Holds the foot of a hollow porcelain bushing on the neck of a gas-filled tank.

- Datum: the neck's flat top, 380 across, with twelve M12 threads on a 340 mm circle.
- Porcelain: its ground end stands on the datum plane, on an O-ring that seals at 220 mm diameter. Its foot is a plain cylinder 240 across; the first shed starts 193 mm up.
- A weather cover is lowered over the bushing later. Its hole is 392 across, and its rubber lip, 377 across when free, must seal on this part's rim between 4 and 17 mm up.
- Loads: gas at up to 1.2 MPa lifts the bushing with 46 kN. The line pulls 1,250 N sideways, 1,568 mm above the datum.
- Outdoors, -20 to +40 °C.
- 1,200 a year.

Porcelain can't be bolted or pressed, so the flange surrounds its foot and is joined to it by cement. The bore is 256, which leaves 8 mm of cement all round. Three grooves, 12 wide and 2 deep, key the cement. Over a height of 146 mm the 46 kN shears it with only 46,000/(π x 240 x 146) = 0.4 MPa.

The worst bolt carries 46/12 = 3.8 kN from the gas and 4 x 1,960/(12 x 0.34) = 1.9 kN from the line, 5.7 kN in all. A foot 24 mm thick takes the bolts. Twelve gussets between them lead the load into the barrel, whose wall thins from 18 mm at the foot to 13 mm at the top.

With its gussets the shape suits sand casting in A356; the foot, rim and grooved bore are then turned. The rim is 380 across, so it passes the cover's hole and spreads the rubber lip by 3 mm. The top stays 47 mm below the first shed.

The model, in CadQuery:

```python
"""Base flange."""

import cadquery as cq

BASE_R, BASE_T, BASE_H, BASE_CIRCLE, BASE_BOLTS = 190, 24, 146, 170, 12
FOOT_R = 120
CEMENT = 8
BASE_KEYS = (25, 65, 105)
CEMENT_KEY_W = 12
CEMENT_KEY_D = 2


def base_flange_casting():
    bore, barrel = FOOT_R + CEMENT, FOOT_R + CEMENT + 13

    def rib(out, half, z):
        return (
            cq.Workplane("XY", origin=(0, 0, z))
            .moveTo(bore + 4, -half)
            .lineTo(out - 3, -half)
            .tangentArcPoint((3, 3))
            .lineTo(out, half - 3)
            .tangentArcPoint((-3, 3))
            .lineTo(bore + 4, half)
            .close()
            .val()
        )

    gusset = cq.Solid.makeLoft([rib(BASE_R - 5, 8, BASE_T), rib(barrel + 4, 5, BASE_H - 18)])
    gussets = (
        cq.Workplane("XY")
        .polarArray(0, 0, 360, BASE_BOLTS)
        .eachpoint(lambda loc: gusset.moved(loc))
    )
    casting = (
        cq.Workplane("XZ")
        .polyline([
            (bore, 0), (BASE_R, 0), (BASE_R, BASE_T),
            (barrel + 5, BASE_T), (barrel, BASE_H), (bore, BASE_H),
        ])
        .close()
        .revolve(360, (0, 0, 0), (0, 1, 0))
    )
    casting = casting.edges("%CIRCLE").edges(cq.selectors.RadiusNthSelector(2)).fillet(6)
    casting = casting.faces(">Z").edges(cq.selectors.RadiusNthSelector(1)).fillet(4)
    return casting.union(gussets)


piece = base_flange_casting()

for z in BASE_KEYS:
    key = (
        cq.Workplane("XY", origin=(0, 0, z))
        .circle(FOOT_R + CEMENT + CEMENT_KEY_D)
        .extrude(CEMENT_KEY_W)
    )
    piece = piece.cut(key)

bolt_holes = (
    cq.Workplane("XY")
    .polarArray(BASE_CIRCLE, 15, 360, BASE_BOLTS)
    .circle(13.5 / 2)
    .extrude(BASE_T)
)

result = piece.cut(bolt_holes)
```
